Inlet half of a gas flow controller's body, 2,000 a year. Sizes in mm, from inlet end x 0, foot z 0, mid-plane y 0. Joint face x 45.5, top z 26, at most 32 wide. On the gas axis, z 9: a G1/4 fitting with 12 of thread; a 10.8×0.5 screen, removable through the port, with circlip DIN 472 11×1; a plug from the joint, nose at x 19.8, 8.5 across at x 21.8 to 36.8 with 0.25 gap around, 9.05 press collar, 10×0.8 flange seated at x 44.5. Sensor taps: x 24 and 34, under 3×1 O-rings; housing screws M2, x 29 ±8.2, y ±5.3. Bracket: M2, x 7, y ±4.5. Joint: 11×1.5 O-ring on the gas axis; M3, y ±10.8, z 16.2, 6 engaged, 134 N each; 3 mm dowels below, z 5. Panel: M4, x 5.5, y −9. Dry, non-corrosive gas, 10 bar in a fault.

Dry, non-corrosive gas allows aluminium, so the block is milled from 6061-T6 bar and anodised. Every passage is straight and drilled from an outside face.

A 9 mm bore leaves the 0.25 mm gap round the 8.5 mm plug. Towards the port it widens to 11 mm, which gives the screen a 1 mm shoulder, with the circlip groove just in front. The port's 11.8 mm core lets the screen out. At the joint a recess 10.5 mm across and 1 mm deep sinks the plug's flange 0.2 mm below the face.

The tap counterbores are 0.75 mm deep and squeeze the 1 mm cord by 25%. The M4 core hole stops at 7.1 mm, leaving 1.0 mm to the port thread. At 10 bar that wall sees about 6.6 × 1 / 1.0 = 6.6 MPa, which is low for this alloy. The M3 threads are 7.5 mm deep for 6 mm of screw. Edges at the joint stay sharp, so the halves meet without a gap. An engraved arrow shows the flow direction.

The part in build123d (millimetres):

```python
"""Inlet block."""

from build123d import *

LENGTH, WIDTH, BODY_H = 80, 29, 26
INLET_L = 45.5
BODY_R, EDGE = 0.6, 0.3  # upright corners, broken edges
AXIS_Z = 9  # fittings up to 18 over the corners clear the foot; larger ones need a spacer under it
PORT_D = 13.157
PORT_CORE = 11.8
PORT_THREAD, PORT_DEPTH, PORT_MOUTH = 14.7, 16.8, 13.5  # 12 of full thread and two pitches of the tap's lead
ARROW_X, ARROW_Z, ARROW_L, ARROW_W, BARB_L, BARB_W, ENGRAVE = 19, 12.2, 11, 1.2, 3, 2.6, 0.15
ARROW_HALF = [(0, ARROW_W / 2), (ARROW_L - BARB_L, ARROW_W / 2), (ARROW_L - BARB_L, BARB_W / 2)]
ARROW = [*[(x, -y) for x, y in ARROW_HALF], (ARROW_L, 0), *ARROW_HALF[::-1]]
M2, M3, M4 = [(2, 5.5), (1.6, 6.8)], [(3, 7.5), (2.5, 9)], [(4, 6), (3.3, 7.1)]  # thread and core hole as (d, depth)
FOOT_ALONG, FOOT_ACROSS = 69, 18
INLET_FOOT = ((LENGTH - FOOT_ALONG) / 2, FOOT_ACROSS / 2)
TIE_Y = 10.8
TIE_Z = 16.2
DOWEL_Z = 5
DOWEL_SEAT = 5
DOWEL_REAM = 2.98
DOWEL_DRILL = (2.8, 6)
TIES = [(y, TIE_Z - AXIS_Z) for y in (-TIE_Y, TIE_Y)]
DOWELS = [(y, DOWEL_Z - AXIS_Z) for y in (-TIE_Y, TIE_Y)]
SCREEN_SEAT, SCREEN_X, SCREEN_T = 11, 19.2, 0.5
RING_GROOVE = 11.4
RING_SLOT = 1.1
RING_X = SCREEN_X - SCREEN_T
BORE = 9
PLUG_X, PLUG_NOSE, PLUG_BODY, PLUG_NECK, PLUG_COLLAR = 19.8, 2, 15, 3, 5.5
PLUG_FLANGE, PLUG_FLANGE_T = 10, 0.8
PLUG_L = PLUG_NOSE + PLUG_BODY + PLUG_NECK + PLUG_COLLAR
PLUG_RECESS = (PLUG_FLANGE + 0.5, INLET_L - PLUG_X - PLUG_L + PLUG_FLANGE_T)
SENSOR_X, TAP_PITCH, TAP_D = 29, 10, 1.5
TAP_GLAND = (5, 0.75)
TAPS = [(-TAP_PITCH / 2, 0), (TAP_PITCH / 2, 0)]
SENSOR_SCREWS = [(x, y) for x in (-8.2, 8.2) for y in (-5.3, 5.3)]
BRACKET_X = 33
BRACKET_SCREWS = [(0, -4.5), (0, 4.5)]
DOWN = (Align.CENTER, Align.CENTER, Align.MAX)


def end_face(x, way):
    """An end of a block, about the gas axis."""
    return Plane((x, 0, AXIS_Z), (0, way, 0), (way, 0, 0))


def top_face(x):
    return Plane((x, 0, BODY_H))


FOOT_FACE = Plane((0, 0, 0), (1, 0, 0), (0, 0, -1))
ARROW_FACE = Plane((ARROW_X, -WIDTH / 2, ARROW_Z), (1, 0, 0), (0, -1, 0))


def holes(face, places, *steps, mouth=0):
    """Stepped holes into a face of the part being built; each step is (diameter, depth)."""
    with Locations(face), Locations(*places):
        for d, depth in steps:
            Cylinder(d / 2, depth, align=DOWN, mode=Mode.SUBTRACT)
        if mouth:
            Cone(0, mouth / 2, mouth / 2, align=DOWN, mode=Mode.SUBTRACT)


def block(length, port_x, way):
    """What both blocks share: broken edges but for the joint, the port, and threads for a bracket."""
    with BuildPart() as p:
        Box(length, WIDTH, BODY_H, align=(Align.MIN, Align.CENTER, Align.MIN))
        fillet(p.edges().filter_by(Axis.Z).filter_by_position(Axis.X, port_x - 1, port_x + 1), BODY_R)
        chamfer([e for e in p.edges().filter_by(Plane.XY) if abs(e.center().X - port_x) < length - 1], EDGE)
        holes(end_face(port_x, way), [(0, 0)], (PORT_D, PORT_THREAD), (PORT_CORE, PORT_DEPTH), mouth=PORT_MOUTH)
        holes(top_face(port_x - way * (LENGTH / 2 - BRACKET_X)), BRACKET_SCREWS, *M2)
    return p.part


with BuildPart() as p:
    add(block(INLET_L, 0, -1))
    holes(end_face(0, -1), [(0, 0)], (SCREEN_SEAT, SCREEN_X))
    holes(end_face(RING_X, 1), [(0, 0)], (RING_GROOVE, RING_SLOT))
    joint = end_face(INLET_L, 1)
    holes(joint, [(0, 0)], (BORE, INLET_L), PLUG_RECESS)
    holes(joint, TIES, *M3)
    holes(joint, DOWELS, (DOWEL_REAM, DOWEL_SEAT), DOWEL_DRILL)
    holes(top_face(SENSOR_X), TAPS, (TAP_D, BODY_H - AXIS_Z), TAP_GLAND)
    holes(top_face(SENSOR_X), SENSOR_SCREWS, *M2)
    holes(FOOT_FACE, [INLET_FOOT], *M4)
    for a, b in zip(ARROW, ARROW[1:] + ARROW[:1]):  # the flow arrow, a V-cut line
        with BuildSketch(ARROW_FACE):
            SlotCenterPoint((Vector(a) + Vector(b)) / 2, b, 2 * ENGRAVE)
        extrude(amount=-ENGRAVE, taper=40, mode=Mode.SUBTRACT)

result = p.part
```
